The deck is the base of the centre section of a small swimming robot. Everything in that section stands on it.

Heights count from its top face, x and y from its middle.
- Two hinge carriers stand across its ends, held by M4 screws from below at x ±54 and ±72, y ±150.5.
- An 8 mm upright plate stands outside each carrier, its outer face at y ±165.
- Four posts take M4 screws at (±68, ±58), and a battery case at (±24, ±45).
- Folding side walls swing in to x ±89. Tyres swing under its long sides, up to 14 mm below the top face at x ±80 and 16 mm at x ±75; screw heads of 4 mm must also clear them.
- Out of the water it carries 45 N between the carriers.
- It works in sea water, and moves broadside through it.
- 5 a year.

This is a flat plate with holes, so I rout it from HDPE sheet. It doesn't corrode, and is slightly lighter than water. It measures 162 x 330 mm, which leaves 8 mm to the folding walls and reaches the uprights' outer faces. At 10 mm thick it clears the tyres by 4 mm at its edges, and the 4 mm screw heads, further in, clear them by 2 mm.

Three windows, 116 x 66 and twice 128 x 72, let water through as the robot moves broadside, and drain it. They cut the mass from about 0.51 to 0.26 kg. The bands between them are 34 mm wide and carry the post and battery screws.

The weakest section is the two 17 mm strips beside an end window. With 22.5 N at each battery row, the stress there is about 3 MPa. The price is stiffness: on its own the deck could sag some 6 mm out of the water. The battery case bolted across its middle helps, and afloat the load nearly vanishes.

The part in build123d (millimetres):

```python
"""Deck. z = 0 is its underside; the top face, from which the brief counts heights, is at z = 10."""

from build123d import *

BOTH = (-1, 1)
CLEAR = {2.2: 2.6, 3: 3.4, 4: 4.5, 6: 6.6}
PLATE = 8
HALF_L = 175
END_Y = HALF_L - PLATE
CORNER_R = 8
HUB_ROOM = 10
CRADLE_T = 13
CRADLE_Y = END_Y - HUB_ROOM
BULKHEAD_Y = CRADLE_Y + PLATE
DECK_W, DECK_T, DECK_SCREW_X = 162, 10, (54, 72)
DECK_WINDOWS = ((0, 116, 66), (-103, 128, 72), (103, 128, 72))  # y, width, length
POST_X = 68
POST_Y = 58
BATTERY_LEG_Y = 45
BATTERY_SCREW_X = 24


def grid(a, b, centre=(0, 0)):
    """The four corners of a hole pattern a x b."""
    return [(centre[0] + i * a / 2, centre[1] + j * b / 2) for i in BOTH for j in BOTH]


CRADLE_HOLES = [(s * x, e * (CRADLE_Y - CRADLE_T / 2)) for s in BOTH for x in DECK_SCREW_X for e in BOTH]
POST_HOLES = grid(2 * POST_X, 2 * POST_Y)
BATTERY_HOLES = grid(2 * BATTERY_SCREW_X, 2 * BATTERY_LEG_Y)


def holes(points, d):
    with Locations(*points):
        Circle(d / 2, mode=Mode.SUBTRACT)


def window(centre, w, h, r=CORNER_R):
    with Locations(centre):
        RectangleRounded(w, h, r, mode=Mode.SUBTRACT)


with BuildPart() as deck:
    with BuildSketch():
        Rectangle(DECK_W, 2 * BULKHEAD_Y)
        for y, w, length in DECK_WINDOWS:
            window((0, y), w, length)
        holes(CRADLE_HOLES + POST_HOLES + BATTERY_HOLES, CLEAR[4])
    extrude(amount=DECK_T)

result = deck.part
```
